This lid covers a barcode scanner at the front of a benchtop instrument and tips forward 60 degrees by hand. Take the hinge axis as datum, with sideways distances from the scanner's middle. Two 3 mm pins enter the ends of a hinge body that is 8 mm thick and reaches 42 mm to the left and 39 to the right. Its flat underside runs back from the axis to 19 mm behind it. From 19 mm behind the axis a fixed ledge lies 9 mm below it, where the closed lid can rest. The opening in the housing extends 47 mm left and 43 right. The scanner, 44 x 38 x 20 mm, starts 11 mm behind and 6 above the axis, rises to the rear at 30 degrees, is turned 10 degrees sideways and looks out past its upper end. A moving tray passes 53 mm above the axis, whatever the lid's angle. Sixty a year.

The tray decides the outline. Whatever lies within 51 mm of the hinge passes 2 mm under it at any angle, so I cut the lid's upper rear corner to that radius.

The rest is a box 87 mm wide and 49 high with 2.5 mm walls, open at the back. Its side walls stand outside the hinge body with 0.5 mm to spare, and their 3.4 mm holes turn freely on the pins. The top has an opening 53 mm wide that runs out at the rear edge: the tilted scanner rises through it, and the lid swings away without touching it. The floor is cut short, so its edge meets the hinge body's underside at 60 degrees and stops the lid there. Closed, the side walls rest on the ledge.

No mould pays at this number, so it is printed in PETG, front face down, and the walls rise straight from the bed. Only the 6 mm round along the upper front edge overhangs by more than 45 degrees, for its first 1.8 mm, and gets support there. Three slanted slots pierce the right wall.

The model, in CadQuery:

```python
"""Scanner lid, closed. The hinge axis runs along x through y 0, z 0; the rear is at +y, and the scanner's middle at x 66.
The y and z in the constants count from the instrument's origin, and are shifted to the hinge axis further down."""

import math
import cadquery as cq

LID_X, LID_Y, LID_Z, LID_WALL, LID_R = (21, 108), (-25, 28), (128, 177), 2.5, 6
LID_CUT, LID_REACH = (39, 92, -12), 51  # nothing of the lid lies further from its hinge, so it swings 2 under the tray
LOUVRES, LOUVRE_AT, LOUVRE, LOUVRE_PITCH, LOUVRE_ANGLE = 3, (-7, 161), (24, 2.4), 5.5, 40
HINGE_Y = -15
HINGE_Z = 137
HINGE_D = 3
KNUCKLE = 8
LID_SWING = 60


def block(xs, ys, zs):
    size = [b - a for a, b in (xs, ys, zs)]
    return cq.Workplane("XY", origin=(xs[0], ys[0], zs[0])).box(*size, centered=False)


def rod(d, x0, x1):
    return cq.Workplane("YZ", origin=(x0, 0, 0)).circle(d / 2).extrude(x1 - x0)


(left, right), (front, back), (low, top) = LID_X, [y - HINGE_Y for y in LID_Y], [z - HINGE_Z for z in LID_Z]
swing = math.radians(LID_SWING)
stop = (-KNUCKLE / 2 - (low + LID_WALL) * math.cos(swing)) / math.sin(swing)  # the floor's edge meets the hinge body's underside when the lid is open


def shape(wall):
    """The lid's outline, moved in by wall at the front, top, floor and sides, and out at the open rear."""
    return (
        block((left + wall, right - wall), (front + wall, back + wall), (low + wall, top - wall))
        .edges("|X and <Y and >Z")
        .fillet(LID_R - wall)
    )


louvres = (
    cq.Workplane("YZ", origin=(right, LOUVRE_AT[0] - HINGE_Y, LOUVRE_AT[1] - HINGE_Z))
    .transformed(rotate=(0, 0, LOUVRE_ANGLE))
    .rarray(1, LOUVRE_PITCH, 1, LOUVRES)
    .slot2D(*LOUVRE)
    .extrude(-LID_WALL)
)

lid = (
    shape(0)
    .cut(shape(LID_WALL))
    .cut(block((left + LID_WALL, right - LID_WALL), (stop, back), (low, low + LID_WALL)))
    .cut(block(LID_CUT[:2], (LID_CUT[2] - HINGE_Y, back), (top - LID_WALL, top)))
    .cut(louvres)
    .cut(rod(HINGE_D + 0.4, left, right))
    .intersect(rod(2 * LID_REACH, left - 1, right + 1))
)

result = lid
```
